Main body of a turbocharger bearing housing; 20,000 yearly. Heights run from the compressor end; angles anticlockwise from the turbine side, inlet at 90°.

Turbine flange: 106.5 mm, face at 45, rim 5.5 thick. Heat-shield hub: 47.5 mm, up to 55. Piston-ring bore: 16 mm, mouth at 56.2. Bearing bore: 14 mm; thrust face at 8 in a 36 mm recess. Thrust plate: two 2.5 mm pins at radius 13, 0° and 165°. Back plate: four M5 on 50 mm from 45°. Inlet M10 x 1; opposite, a 12 mm drain with two M6 38 apart; both at height 21, 29 out. Crank bush: 9 mm hole at radius 30, 30°; its lever, at height 28 to 31, reaches 36 mm outwards from the hole's centre and 6 mm towards the waist. Cartridge: three 3.5 mm dowels on 73 mm from 112°. Stop for the crank's arm: 3 mm spring pin, pressed in at radius 35.7, 40.5°. Stop screw: M5, towards 90°, height 29.5, 38 out at 0°.

Gas at 800 °C; oil, at 5 bar, is the only coolant. Three-axis mills only.

The bearing must stay cool close to gas at 800 °C, so a cored oil chamber wraps its tube. No mill could cut that room, so the housing is sand cast in grey iron round one core, then turned, milled and honed. The chamber is 6 mm wide and leaves 4 mm of tube wall. Its floor falls from both ends to the drain.

A rib on the inlet side holds a 4 mm gallery. Two slots, 2.5 mm high, open it to the bearing; a disc cutter reaches them through the bore, with no tilted drilling.

The waist is 43 mm across, which clears the lever by 2.5 mm. The mould parts through the rotor axis and both ports, and the stop screw's lug runs along the pull. An oval web lets the turbine flange feed the drain's heavy ears as they freeze, so the M6 threads lie in sound iron. A 16 mm scallop in the hub clears the tools for the bush's seat.

The model, in FreeCAD:

```python
"""Housing."""

import FreeCAD as App
import Part
from FreeCAD import Vector
from math import acos, cos, degrees, radians, sin, tan


def polar(radius, angle, about=(0, 0)):
    return about[0] + radius * cos(radians(angle)), about[1] + radius * sin(radians(angle))


FACE_Z = 45  # flange face above the compressor end
FLANGE_D, RIM_T, EDGE = 106.5, 5.5, 0.4
HUB_D, HUB_H, HUB_CHAMFER, ROOT_R = 47.5, 10, 2.8, 0.5
NOSE_D, NOSE_H, NOSE_EDGE = 21.5, 1.2, 0.2
RIM_Z, HUB_Z = FACE_Z - RIM_T, FACE_Z + HUB_H
NOSE_Z = HUB_Z + NOSE_H
DOWEL_D, DOWEL_PCD, DOWEL_ANGLE = 3.5, 73, 112
DOWEL_DEPTH, DOWEL_DRILLED, REAM = 5.2, 6, 0.2  # reamed H7 for the dowels of the vane ring's rollers
DOWELS = [polar(DOWEL_PCD / 2, DOWEL_ANGLE + 120 * k) for k in range(3)]
CRANK_R, CRANK_ANGLE, SCALLOP_D = 30, 30, 16
SEAT_D, SEAT_EDGE = 9, 0.2  # H7
CRANK = polar(CRANK_R, CRANK_ANGLE)
STOP = polar(35.7, 40.5)
SEAL_D, SEAL_DEPTH, STEP_D, SEAL_L = 16, 3, 15.4, 4  # the rotor's piston ring, 1.2 to 1.6 wide, seats before the step
LEAD_W, LEAD_L = 0.7, 1
SLINGER_H = 3.5
SLINGER_D, SLINGER_DRAFT = 35, 0.3
SLINGER_Z = NOSE_Z - SEAL_L - SLINGER_H
JOURNAL_D = 14  # H7, for the floating bearing
RING_D, RING_W, RING_DEPTH = 14.6, 1.1, 2  # groove to DIN 472 14 x 1; its ring has no lugs, to clear the rotor
RING_Z = SLINGER_Z - RING_DEPTH
FACED_D = 18  # the end of the bearing's tube is turned with that groove, so that the ring's lip is whole
SHOULDER_D, SHOULDER_Z = 90, 36.5  # the turbine housing's clamp plates bear outside it
WAIST_D, WAIST_R, BOSS_R, BACK_DRAFT, END_DRAFT = 43, 3, 2, 7, 5
END_D, END_T = 60, 7  # compressor flange
RECESS_D, THRUST_Z = 36, 8  # takes the thrust plate and the back plate's spigot
BOLT_D = 5
BOLT_PCD = 50
BOLT_DEPTH = 11
BOLTS = [polar(BOLT_PCD / 2, 45 + 90 * k) for k in range(4)]
PEG_D, PEG_DEPTH, PEG_R = 2.5, 4, 13  # for the thrust plate's spring pins
PEGS = [polar(PEG_R, angle) for angle in (0, 165)]  # not opposite, so that the plate goes in one way only
LUG_X, LUG_W, LUG_Z, LUG_R, LUG_DRAFT = 43, 11, 22.5, 1.5, 1.5  # rib that carries the stop screw
SPOT_D, SPOT_Y = 10, -3.5  # seat of its lock nut
PORT_Y, PORT_Z = 29, 21  # faces and height of both ports
INLET_D, INLET_PITCH, INLET_THREAD, INLET_DEPTH, INLET_BOSS_D = 10, 1, 10, 13, 17  # M10 x 1 banjo screw
FEED_D, FEED_Y, FEED_W = 10, 4.5, 2.5  # crescent slots that open the gallery to the bearing
FEED_Z = (12, 42)  # their lower faces
GALLERY_D, GALLERY_Y, GALLERY_Z, PILOT_D = 4, 10.5, 45, 3
DRAIN_D, DRAIN_PAD_D, PAD_T, EAR_D, EAR_R = 12, 18, 17, 12, 5
STUD_D, STUD_PITCH, STUD_THREAD, STUD_DEPTH = 6, 1, 9, 12
STUD_SPAN = 38
STUDS = [(side * STUD_SPAN / 2, PORT_Z) for side in (1, -1)]
WEB_W, WEB_T, WEB_Y = 38, 20, 16.5  # oval web through which the turbine flange feeds the drain's ears as they freeze
SUMP_D, SUMP_Y = 28, 11.5
JACKET_D, JACKET_W, JACKET_Z, JACKET_R = 28, 6, 16, 2.5  # oil room round the bearing's tube, by its middle line
RIB_ANGLE = 85  # where that room stops short for the rib that holds the gallery
MOUTH_ANGLE = 90  # on the drain side it runs on to the thrust face; there the core carries its largest print
CHANNEL_Y = 11.5  # roof of the drain channel
CHANNEL = [(THRUST_Z, 14, 5), (PORT_Z, 17, 9.5), (50.5, 8, 5.8)]  # its z, width and depth: the floor falls to the drain
WINDOW_D, WINDOW_Y, WINDOW_Z = 8, 5, (sum(FEED_Z) + FEED_W) / 2  # drains the bearing midway between its feeds
POINT = 140  # drill point
BUSH_PROUD = 0.8
BUSH_L = 15
END_FLOAT = 0.2
LEVER_T = 2.5
BUSH_Z = FACE_Z + BUSH_PROUD - BUSH_L
SHAFT_Z = BUSH_Z + END_FLOAT / 2
TAIL_L = END_FLOAT + LEVER_T
LEVER_Z = SHAFT_Z - TAIL_L
SPRING_PIN_D = 3
SPRING_PIN_L = 10
SPRING_PIN_PROUD = 5.2
STOP_DEPTH = SPRING_PIN_L - SPRING_PIN_PROUD
SCREW_D = 5
SCREW_X, SCREW_Z = 38, LEVER_Z + LEVER_T / 2


def outline(*steps):
    """A flat face on XY. Each step is the end of a line, or the middle and the end of an arc."""
    edges, last = [], Vector(*steps[0])
    for step in (*steps[1:], steps[0]):
        points = [Vector(*p) for p in (step if isinstance(step[0], tuple) else (step,))]
        if len(points) == 2:
            edges.append(Part.Arc(last, *points).toShape())
        elif not points[0].isEqual(last, 1e-6):
            edges.append(Part.LineSegment(last, points[0]).toShape())
        last = points[-1]
    return Part.Face(Part.Wire(edges))


def upright(face):
    """Stands a face on XY up on XZ."""
    return face.rotated(Vector(0, 0, 0), Vector(1, 0, 0), 90)


def turn(*steps):
    """A solid turned about Z from its radii and heights."""
    return upright(outline(*steps)).revolve(Vector(0, 0, 0), Vector(0, 0, 1), 360)


def point_length(d):
    return d / 2 / tan(radians(POINT / 2))


def drilled(d, depth, at, way):
    """A blind hole with its drill point."""
    point = Part.makeCone(d / 2, 0, point_length(d), at + way * depth, way)
    return Part.makeCylinder(d / 2, depth, at, way).fuse(point)


def finished(d, under, length, depth, at, way):
    """A blind hole, drilled under size to its depth, then tapped or reamed over a length."""
    return Part.makeCylinder(d / 2, length, at, way).fuse(drilled(d - under, depth, at, way))


def tangent_angle(first_d, second_d, length):
    """Where the common tangents touch two circles, from the line between their centres."""
    return degrees(acos((first_d - second_d) / 2 / length))


def blend(body, feature, radius):
    """Joins a feature to the body and rounds the edges where the two meet."""
    before = Part.makeCompound([edge for edge in body.Edges + feature.Edges if not edge.Degenerated])

    def is_new(edge):
        middle = edge.valueAt(edge.getParameterByLength(edge.Length / 2))
        return Part.Vertex(middle).distToShape(before)[0] > 1e-3

    joined = body.fuse(feature)
    return joined.makeFillet(radius, [edge for edge in joined.Edges if not edge.Degenerated and is_new(edge)])


def drain_flange():
    """The oval flange that the drain pipe is screwed to."""
    pad, ear = DRAIN_PAD_D / 2, EAR_D / 2
    slant = tangent_angle(DRAIN_PAD_D, EAR_D, STUD_SPAN / 2)
    middle, (right, left) = (0, PORT_Z), STUDS
    face = outline(
        polar(pad, slant, middle),
        polar(ear, slant, right),
        (polar(ear, 0, right), polar(ear, -slant, right)),
        polar(pad, -slant, middle),
        (polar(pad, -90, middle), polar(pad, slant - 180, middle)),
        polar(ear, slant - 180, left),
        (polar(ear, 180, left), polar(ear, 180 - slant, left)),
        polar(pad, 180 - slant, middle),
        (polar(pad, 90, middle), polar(pad, slant, middle)),
    )
    flange = upright(face).translated(Vector(0, -PORT_Y, 0)).extrude(Vector(0, PAD_T, 0))
    back = [edge for edge in flange.Edges if edge.CenterOfMass.y > PAD_T - PORT_Y - 0.1]
    return flange.makeFillet(EAR_R, back)


def feed_web():
    """Fills the gap between the drain flange and the turbine flange."""
    oval = Part.Ellipse(Vector(0, -WEB_Y, PORT_Z), WEB_W / 2, WEB_T / 2).toShape()
    return Part.Face(Part.Wire([oval])).extrude(Vector(0, 0, RIM_Z - PORT_Z))


def stop_lug():
    """A rib behind the turbine flange; it runs along the mould's pull."""
    half, inset = LUG_W / 2, LUG_X * tan(radians(LUG_DRAFT))
    lug = Part.makeWedge(
        -half, 0, LUG_Z, LUG_Z + inset, inset - half,
        half, LUG_X, FACE_Z, FACE_Z - inset, half - inset,
    ).rotated(Vector(0, 0, 0), Vector(0, 0, 1), -90)
    return lug.makeFillet(BOSS_R, [edge for edge in lug.Edges if edge.CenterOfMass.x > 0.1])


def housing_body():
    """The outside of the housing, without hollows and holes."""
    flange, hub, nose, shoulder, end = FLANGE_D / 2, HUB_D / 2, NOSE_D / 2, SHOULDER_D / 2, END_D / 2
    waist, sump, sump_at = WAIST_D / 2, SUMP_D / 2, (0, -SUMP_Y)
    slant = tangent_angle(WAIST_D, SUMP_D, SUMP_Y)
    body = outline(  # waist, drawn out to a sump on the drain side
        polar(waist, -90 - slant),
        polar(sump, -90 - slant, sump_at),
        (polar(sump, -90, sump_at), polar(sump, slant - 90, sump_at)),
        polar(waist, slant - 90),
        ((0, waist), polar(waist, -90 - slant)),
    ).translated(Vector(0, 0, END_T)).extrude(Vector(0, 0, RIM_Z - END_T))
    turned = Part.makeCompound([  # compressor flange; turbine flange, hub and nose
        turn(
            (0, 0),
            (end - EDGE, 0),
            (end, EDGE),
            (end, END_T),
            (0, END_T + end * tan(radians(END_DRAFT))),
        ),
        turn(
            (0, SHOULDER_Z - shoulder * tan(radians(BACK_DRAFT))),
            (shoulder, SHOULDER_Z),
            (shoulder, RIM_Z - ROOT_R),
            (polar(ROOT_R, 135, (shoulder + ROOT_R, RIM_Z - ROOT_R)), (shoulder + ROOT_R, RIM_Z)),
            (flange - EDGE, RIM_Z),
            (flange, RIM_Z + EDGE),
            (flange, FACE_Z - EDGE),
            (flange - EDGE, FACE_Z),
            (hub + ROOT_R, FACE_Z),
            (polar(ROOT_R, 225, (hub + ROOT_R, FACE_Z + ROOT_R)), (hub, FACE_Z + ROOT_R)),
            (hub, HUB_Z - HUB_CHAMFER),
            (hub - HUB_CHAMFER, HUB_Z),
            (nose + ROOT_R, HUB_Z),
            (polar(ROOT_R, 225, (nose + ROOT_R, HUB_Z + ROOT_R)), (nose, HUB_Z + ROOT_R)),
            (nose, NOSE_Z - NOSE_EDGE),
            (nose - NOSE_EDGE, NOSE_Z),
            (0, NOSE_Z),
        ),
    ])
    inlet_boss = Part.makeCylinder(INLET_BOSS_D / 2, PORT_Y, Vector(0, 0, PORT_Z), Vector(0, 1, 0))
    for feature, radius in (
        (turned, WAIST_R),
        (inlet_boss, BOSS_R),
        (drain_flange(), BOSS_R),
        (feed_web(), BOSS_R),
        (stop_lug(), LUG_R),
    ):
        body = blend(body, feature, radius)
    return body


def bow(d, width, angle, z, height):
    """A curved slot round the axis, with its middle on the drain side."""
    inner, outer = (d - width) / 2, (d + width) / 2
    start, stop = 270 - angle / 2, 270 + angle / 2
    return outline(
        polar(outer, start),
        (polar(outer, 270), polar(outer, stop)),
        (polar(width / 2, stop + 90, polar(d / 2, stop)), polar(inner, stop)),
        (polar(inner, 270), polar(inner, start)),
        (polar(width / 2, start - 90, polar(d / 2, start)), polar(outer, start)),
    ).translated(Vector(0, 0, z)).extrude(Vector(0, 0, height))


def oil_chamber():
    """The cored room: a ring round the rotor's slinger, a jacket that parts the bearing from the hot flange, and the drain."""
    rim, roof = SLINGER_D / 2, SLINGER_Z + SLINGER_H
    jacket = bow(JACKET_D, JACKET_W, 360 - RIB_ANGLE, JACKET_Z, SLINGER_Z + SLINGER_H / 2 - JACKET_Z)
    jacket = jacket.makeFillet(JACKET_R, [edge for edge in jacket.Edges if edge.CenterOfMass.z < JACKET_Z + 0.1])
    mouth = bow(JACKET_D, JACKET_W, MOUTH_ANGLE, THRUST_Z, PORT_Z - THRUST_Z)  # the drain's mouth in the thrust face
    ring = turn(
        (0, SLINGER_Z), (FACED_D / 2, SLINGER_Z), (rim, SLINGER_Z + SLINGER_DRAFT),
        (rim, roof - SLINGER_DRAFT), (SEAL_D / 2, roof), (0, roof),
    )
    ring = ring.makeFillet(
        SLINGER_H / 3,
        [edge for edge in ring.Edges if isinstance(edge.Curve, Part.Circle) and edge.Curve.Radius > rim - 0.1],
    )
    ovals = [
        Part.Wire([Part.Ellipse(Vector(0, -CHANNEL_Y - depth / 2, z), width / 2, depth / 2).toShape()])
        for z, width, depth in CHANNEL
    ]
    channel = Part.makeLoft(ovals, True, True)
    chamber = jacket.fuse(mouth).removeSplitter().fuse(ring).fuse(channel)
    reach = JACKET_D / 2 + 1
    for d, z, y in (DRAIN_D, PORT_Z, PORT_Y), (WINDOW_D, WINDOW_Z, WINDOW_Y):
        chamber = chamber.fuse(
            Part.makeCylinder(d / 2, abs(reach - y), Vector(0, -max(reach, y), z), Vector(0, 1, 0))
        )
    return chamber


recess, journal, ring, step, seal = RECESS_D / 2, JOURNAL_D / 2, RING_D / 2, STEP_D / 2, SEAL_D / 2
up, down, inward = Vector(0, 0, 1), Vector(0, 0, -1), Vector(0, -1, 0)

bores = turn(  # recess, journal bore and seal bore
    (0, 0), (recess + EDGE, 0), (recess, EDGE), (recess, THRUST_Z), (journal + EDGE, THRUST_Z),
    (journal, THRUST_Z + EDGE), (journal, RING_Z), (ring, RING_Z), (ring, RING_Z + RING_W), (journal, RING_Z + RING_W),
    (journal, SLINGER_Z - EDGE), (step, SLINGER_Z - EDGE + step - journal), (step, NOSE_Z - SEAL_DEPTH),
    (seal, NOSE_Z - SEAL_DEPTH), (seal, NOSE_Z - LEAD_L), (seal + LEAD_W, NOSE_Z), (0, NOSE_Z),
)
housing = housing_body().cut(oil_chamber()).cut(bores)

# scallop and bush seat
housing = housing.cut(Part.makeCylinder(SCALLOP_D / 2, HUB_H, Vector(*CRANK, FACE_Z)))
housing = housing.cut(Part.makeCylinder(SEAT_D / 2, BUSH_L, Vector(*CRANK, FACE_Z - BUSH_L)))
housing = housing.cut(
    Part.makeCone(SEAT_D / 2, SEAT_D / 2 + SEAT_EDGE, SEAT_EDGE, Vector(*CRANK, FACE_Z - SEAT_EDGE))
)

for z in FEED_Z:
    housing = housing.cut(Part.makeCylinder(FEED_D / 2, FEED_W, Vector(0, FEED_Y, z)))

# seat of the lock nut, and the stop screw's thread
screw_at = Vector(SCREW_X, SPOT_Y, SCREW_Z)
housing = housing.cut(Part.makeCylinder(SPOT_D / 2, LUG_W / 2, screw_at, Vector(0, -1, 0)))
housing = housing.cut(Part.makeCylinder(SCREW_D / 2, LUG_W, screw_at, Vector(0, 1, 0)))

for at in BOLTS:
    housing = housing.cut(Part.makeCylinder(BOLT_D / 2, BOLT_DEPTH, Vector(*at, 0)))

for hole in [
    *[finished(DOWEL_D, REAM, DOWEL_DEPTH, DOWEL_DRILLED, Vector(*at, FACE_Z), down) for at in DOWELS],
    drilled(SPRING_PIN_D, STOP_DEPTH, Vector(*STOP, FACE_Z), down),
    *[drilled(PEG_D, PEG_DEPTH, Vector(*at, THRUST_Z), up) for at in PEGS],
    *[
        finished(STUD_D, STUD_PITCH, STUD_THREAD, STUD_DEPTH, Vector(x, -PORT_Y, z), Vector(0, 1, 0))
        for x, z in STUDS
    ],
    finished(INLET_D, INLET_PITCH, INLET_THREAD, INLET_DEPTH, Vector(0, PORT_Y, PORT_Z), inward),
    drilled(PILOT_D, PORT_Y - GALLERY_Y, Vector(0, PORT_Y, PORT_Z), inward),
    drilled(GALLERY_D, GALLERY_Z, Vector(0, GALLERY_Y, 0), up),
]:
    housing = housing.cut(hole)

result = housing.removeSplitter()
Part.show(result)
```
